- Holds one wing's servo inside an underwater vehicle's collar, and carries the frame of the next bay, up to 0.8 kg.
- Datum: the collar's end face, plus inward, on the hull axis. Bore 48 mm to +23, wider to +41, then a land of 42 mm bore. Four M3 threads in the face, on a 55 mm circle at the diagonals.
- The wing shaft's axis is athwartships at +49. Its fork is 9 mm wide and 3 thick, 8.75 to 11.75 mm off the hull axis, and needs stops at 28° that take 2 N m.
- Servo: case 35 x 15 x 27, ear holes 41 apart, ears on the hull axis's plane, output at +15. Its 18 mm arm enters the fork as the cradle slides in.
- A twin of this cradle, turned half round the upright axis, comes from the collar's other end and reaches +49.5. The other wing's fork has its 12 mm hub at +49 too, 8.75 to 20.85 mm off the hull axis on the side away from this wing.
- Two 6 mm square rails end at -4, 26.5 mm to each side and 8 below, with M3 end threads. In one of the two bays, two M4 rods end here too, 26.5 mm from the axis at 160 and 200°.
- Outside the collar, 66 mm bore. Dry. 10 a year.

Servo seat, stops, pilot and rail sockets all have to be true to each other, so they are one piece. Its undercuts would take many set-ups on a mill, and ten a year won't carry a mould. It is sintered in PA12, standing, so that the pilot comes out round.

A 2 mm sleeve, 47.4 mm across, centres it in the collar. One side is cut away to let the servo in and its arm swing. The servo's ears screw to a 7.5 mm deck, deep enough for tapping screws in nylon, with two 2.5 mm webs beneath.

The stops reach into the land's bore and lean on it. Their faces bear from 9.6 to 19 mm from the shaft. At 2 N m of knock the fork presses with about 140 N midway, or 210 N if it meets only the near end, and the land backs them up.

The 5 mm flange takes the collar's screws. Pockets 1 mm deep keep the rails from turning while their end screws are tightened.

The model, in OpenSCAD:

```openscad
// Wing cradle. Holds one wing's servo inside the collar, and carries a pair of rails.

$fn = 192;
eps = 0.01;

STOP = 28;
CLEARANCE = [[2, 2.4], [2.5, 2.9], [3, 3.4], [4, 4.5]];
SUNK_HEAD = 2.24;  // ISO 10642, times d
DIAGONALS = [45:90:315];
LEAD_IN = 0.5;
SPIGOT_L = 25;
FLANGE_R = 32;
// of the acetal collar
THROAT_R = 24;
FLANGE_SCREW_R = 27.5;
PRINT_PLAY = 0.3;
COLLAR_L = 48;
LAND_R = 21;
LAND_L = 16;

// z = 0 under the ears
MINI_LENGTH = 35;
MINI_WIDTH = 15;
MINI_DOWN = 19;
MINI_UP = 8;
MINI_MID = 9.5;  // the case's middle from the output
MINI_HOLES = 41;

BOSS_H = 4;
ARM_GAP = 0.5;
ARM_PIN_D = 3;
WING_REACH = 34;  // shaft to servo output
WING_ARM = 18;
FORK_T = 3;
FORK_W = 9;
FORK_GAP = 0.75;
STOP_RELIEF = 0.6;
CRADLE_WALL = 2;
DECK_T = 7.5;
EAR_PILOT_D = 1.8;
WING_FLANGE_T = 5;
WING_CRADLE_X = COLLAR_L / 2 + SPIGOT_L;
RAIL = 6;
RAIL_Y = 26.5;
RAIL_Z = -8;
RAIL_POCKET = 1;
BALLAST_SCREW_R = 26.5;
BALLAST_ANGLES = [160, 200];

sleeve = WING_CRADLE_X - LAND_L / 2 - 1;
half = MINI_WIDTH / 2 + 0.5;
land = LAND_R - PRINT_PLAY;

// Turns an outline of (x, radius) points round the hull axis.
module revolve_x(points) {
    rotate([0, 90, 0])
        rotate_extrude()
            polygon([for (p = points) [p[1], p[0]]]);
}

// Places on an end face, facing along way.
module on_end(x, way, radius, angles = DIAGONALS) {
    for (a = angles)
        translate([x, 0, 0])
            rotate([a, 0, 0])
                translate([0, 0, radius])
                    rotate([0, 90 * way, 0])
                        children();
}

module plain_hole(d, depth) {
    translate([0, 0, -depth - eps])
        cylinder(d = d, h = depth + 2 * eps);
}

// For countersunk screws; z = 0 is the top of the head.
module sunk_hole(d, depth) {
    plain_hole(lookup(d, CLEARANCE), depth);
    translate([0, 0, -d * (SUNK_HEAD - 1) / 2])
        cylinder(r1 = d / 2, r2 = d / 2 + 3.5, h = 3.5);
}

// A box between two values on each axis.
module block(x, y, z) {
    translate([min(x), min(y), min(z)])
        cube([abs(x[1] - x[0]), abs(y[1] - y[0]), abs(z[1] - z[0])]);
}

// The wing's shaft, with z along it.
module on_shaft() {
    translate([WING_CRADLE_X, 0, 0])
        rotate([-90, 0, 0])
            children();
}

// Clears a fork's swing in a cradle. The two faces beside its root are the stops,
// which keep the pin in the slot when a surface is knocked.
module fork_room() {
    top = MINI_UP + BOSS_H + ARM_GAP - FORK_GAP;
    face = WING_REACH - WING_ARM + ARM_PIN_D;
    w = FORK_W / 2;
    side = [
        for (p = [[0, w], [-face, w], [-face, w + STOP_RELIEF], [-WING_REACH - 10, w + STOP_RELIEF]])
            [p[0] * cos(STOP) + p[1] * sin(STOP), p[1] * cos(STOP) - p[0] * sin(STOP)]
    ];
    translate([0, 0, top - FORK_T / 2])
        linear_extrude(height = FORK_T + 2 * FORK_GAP + 2 * eps, center = true)
            polygon(concat(side, [for (i = [3:-1:0]) [side[i][0], -side[i][1]]]));
}

// The case's window and the ear screws' pilot holes in a deck whose top is z = 0.
module servo_window() {
    translate([MINI_MID - MINI_LENGTH / 2 - 0.3, -MINI_WIDTH / 2 - 0.3, -MINI_DOWN - 0.6])
        cube([MINI_LENGTH + 0.6, MINI_WIDTH + 0.6, MINI_DOWN + 0.6 + eps]);
    // lets the lead pass, beside the pilot hole
    translate([MINI_MID - MINI_LENGTH / 2 - 2, MINI_WIDTH / 2 - 1 - 1.3, -DECK_T - eps])
        cube([4, 2.6, DECK_T + 2 * eps]);
    for (side = [-1, 1])
        translate([MINI_MID + side * MINI_HOLES / 2, 0, 0])
            plain_hole(EAR_PILOT_D, DECK_T);
}

// A flange behind x = 0 and a sleeve that pilots in the throat ahead of it.
module cradle_shell(flange_r, flange_t, throat_r, length) {
    r = throat_r - PRINT_PLAY;
    revolve_x([
        [-flange_t, r - CRADLE_WALL],
        [length, r - CRADLE_WALL],
        [length, r - LEAD_IN],
        [length - LEAD_IN, r],
        [0, r],
        [0, flange_r],
        [-flange_t, flange_r]
    ]);
}

module rail_places(x) {
    for (side = [-1, 1])
        translate([x, side * RAIL_Y, RAIL_Z])
            children();
}

// The stops, which lean on the collar's land.
module stops() {
    difference() {
        intersection() {
            for (side = [-1, 1])
                block([WING_CRADLE_X - 30, WING_CRADLE_X - 3],
                      [MINI_UP, MINI_UP + BOSS_H],
                      [side * (half + 0.5), side * THROAT_R]);
            revolve_x([
                [0, 0],
                [WING_CRADLE_X, 0],
                [WING_CRADLE_X, land],
                [sleeve, land],
                [sleeve, THROAT_R - 1],
                [0, THROAT_R - 1]
            ]);
        }
        on_shaft() fork_room();
    }
}

module cradle() {
    difference() {
        union() {
            stops();
            block([-WING_FLANGE_T, WING_CRADLE_X - 0.5], [-DECK_T, 0], [-half - 2.5, half + 2.5]);
            for (side = [-1, 1])
                block([-WING_FLANGE_T, sleeve], [-21, 0], [side * half, side * (half + 2.5)]);
            cradle_shell(FLANGE_R, WING_FLANGE_T, THROAT_R, sleeve);
        }

        // the servo goes in here, and its arm swings
        block([0, sleeve + eps], [MINI_UP + BOSS_H + 1, THROAT_R], [-THROAT_R, THROAT_R]);

        on_shaft()
            translate([-WING_REACH, 0, 0])
                servo_window();

        on_end(-WING_FLANGE_T, -1, FLANGE_SCREW_R)
            plain_hole(lookup(3, CLEARANCE), WING_FLANGE_T);

        // they carry the trim rods' ends
        on_end(0, 1, BALLAST_SCREW_R, BALLAST_ANGLES)
            plain_hole(lookup(4, CLEARANCE), WING_FLANGE_T);

        rail_places(-WING_FLANGE_T)
            cube([2 * RAIL_POCKET, RAIL + 2 * PRINT_PLAY, RAIL + 2 * PRINT_PLAY], center = true);

        rail_places(-0.1)
            rotate([0, 90, 0])
                sunk_hole(3, WING_FLANGE_T);
    }
}

cradle();
```
